Nose cone for a drone's three-bladed fan, which turns anticlockwise seen from above, at up to 9,500 rpm. It guides air into the duct and covers the shaft nut. Heights are above the underside of the disc that carries it, in mm.

- Disc: 44 across, 5 high, with radial M2.5 threads at height 2.5, midway between the blades.
- Fan hub: 34 across, up to height 22; the nut and shaft stay below that.
- Blades where they leave the cone: chord 27, pitch 30.5° with the leading edge high, 6 thick, middle at height 12.8.
- A fixed housing below, 49 across, ends at height −4; the two should line up without touching.
- It must come off with the fan in place.
- 20 a year.

To come off over a fitted fan, the cone needs blade slots that are open at the bottom. They follow the curved, pitched back of the blade with about 1 mm to spare, a shape that printing gives directly. PA12 keeps it light, and black paint smooths it.

The slots divide the skirt into three petals. One radial screw draws each petal onto the disc's rim, which centres the cone; the bore is 44.1 mm on a 44 mm disc. A petal of about 1 g at 24 mm radius pulls outward with some 24 N at full speed, which one M2.5 screw holds easily. The screw heads sink into recesses that run out at the foot.

Outside, the cone starts at 49 mm, flush with the housing and 2.5 mm above it, and closes in a blunt nose 48.5 mm tall. The wall is 2 to 3 mm low down, with 1.35 mm left under the screw heads, and 1.3 to 1.6 mm from height 18 up, which clears the hub and the nut.

CAD program (CadQuery, mm):

```python
"""Left spinner. The underside of the disc is at z = 15; the heights in BLADE_ROWS count from the disc's top, at z = 20."""

import math
import cadquery as cq

M25_CLEAR = 2.9
BOND = 0.1
POD_R = 24.5
CUP_D = 44
MOTOR_Z = -21
SPINNER_FOOT, SPINNER_SCREW_Z = 13.5, 17.5
SPINNER_LINE = [(POD_R, SPINNER_FOOT), (22, 33), (17, 47.5), (10, 58), (0, 62)]
FAIRING_WALL, SPOT_R, SPOT_D = 1.6, 23.4, 5.4
MOTOR_H = 36
PROP_Z = MOTOR_Z + MOTOR_H
PLATE_T = 5
BLADES = 3
HUB_Z = PROP_Z + PLATE_T
BLADE_ROWS = [(11, 24, 33, 6.4, 8.1), (26, 27, 30.5, 6, 7.8), (46, 28.5, 26, 4.6, 7),
              (70, 25.5, 21, 3, 6), (94, 20.5, 17.5, 1.8, 5.3), (117, 15, 15.5, 1.3, 5)]  # radius, chord, pitch angle, thickness, height
BLADE_LAND, CAMBER = 0.5, 0.04
AEROFOIL = [(0, 0, 0), (0, 0.45, 0), (0.25, 0.8, 1.6), (0.6, 0.35, 1.5), (1, 0, 0)]  # control points: share of chord, thickness and camber


def heading(angle):
    """The direction in a section through an axis that leans outward by angle."""
    return math.sin(math.radians(angle)), math.cos(math.radians(angle))


def blade_curves(radius, chord, pitch, thickness, height):
    """Control points (y, z) of a blade section's back and face, from its round nose; the fan turns anticlockwise seen from above."""
    run, rise = (chord * f(math.radians(pitch)) for f in (math.cos, math.sin))
    return [[(run * (0.5 - along), height + rise * (0.5 - along) + (arch * CAMBER * chord + s * (swell * (thickness - BLADE_LAND / 3) + along * BLADE_LAND / 2)) * chord / run)
             for along, swell, arch in AEROFOIL] for s in (1, -1)]


hand = 1

bore = (CUP_D + BOND) / 2
inside = [(bore - 0.8, HUB_Z), *[(r - FAIRING_WALL, z - 0.3) for r, z in SPINNER_LINE[1:-1]], (0, SPINNER_LINE[-1][1] - FAIRING_WALL)]
back = [(hand * y * 1.05, HUB_Z + z + 1.1) for y, z in blade_curves(*BLADE_ROWS[1])[0]]

cavity = (
    cq.Workplane("XZ")
    .moveTo(0, SPINNER_FOOT)
    .lineTo(bore + 0.4, SPINNER_FOOT)
    .lineTo(bore, SPINNER_FOOT + 0.4)
    .lineTo(bore, HUB_Z)
    .lineTo(*inside[0])
    .spline(inside, tangents=[heading(0), heading(-90)])
    .close()
    .revolve(360, (0, 0), (0, 1))
)
cone = (
    cq.Workplane("XZ")
    .moveTo(0, SPINNER_FOOT)
    .lineTo(*SPINNER_LINE[0])
    .spline(SPINNER_LINE, tangents=[heading(-1), heading(-90)])
    .close()
    .revolve(360, (0, 0), (0, 1))
    .cut(cavity)
)

# slots for the blades
slot = (
    cq.Workplane("YZ")
    .moveTo(back[0][0], 0)
    .lineTo(*back[0])
    .bezier(back)
    .lineTo(back[-1][0], 0)
    .close()
    .extrude(2 * POD_R)
)

# each head's recess runs out at the foot
screw = (
    cq.Workplane("YZ", origin=(SPOT_R, 0, SPINNER_SCREW_Z))
    .circle(M25_CLEAR / 2)
    .extrude(3, both=True)
    .moveTo(0, 0)
    .circle(SPOT_D / 2)
    .extrude(3)
    .moveTo(0, -SPOT_D / 2)
    .rect(SPOT_D, SPOT_D)
    .extrude(3)
)

for k in range(BLADES):
    cone = cone.cut(slot.rotate((0, 0, 0), (0, 0, 1), k * 360 / BLADES))
for k in range(BLADES):
    cone = cone.cut(screw.rotate((0, 0, 0), (0, 0, 1), (k + 0.5) * 360 / BLADES))

result = cone
```
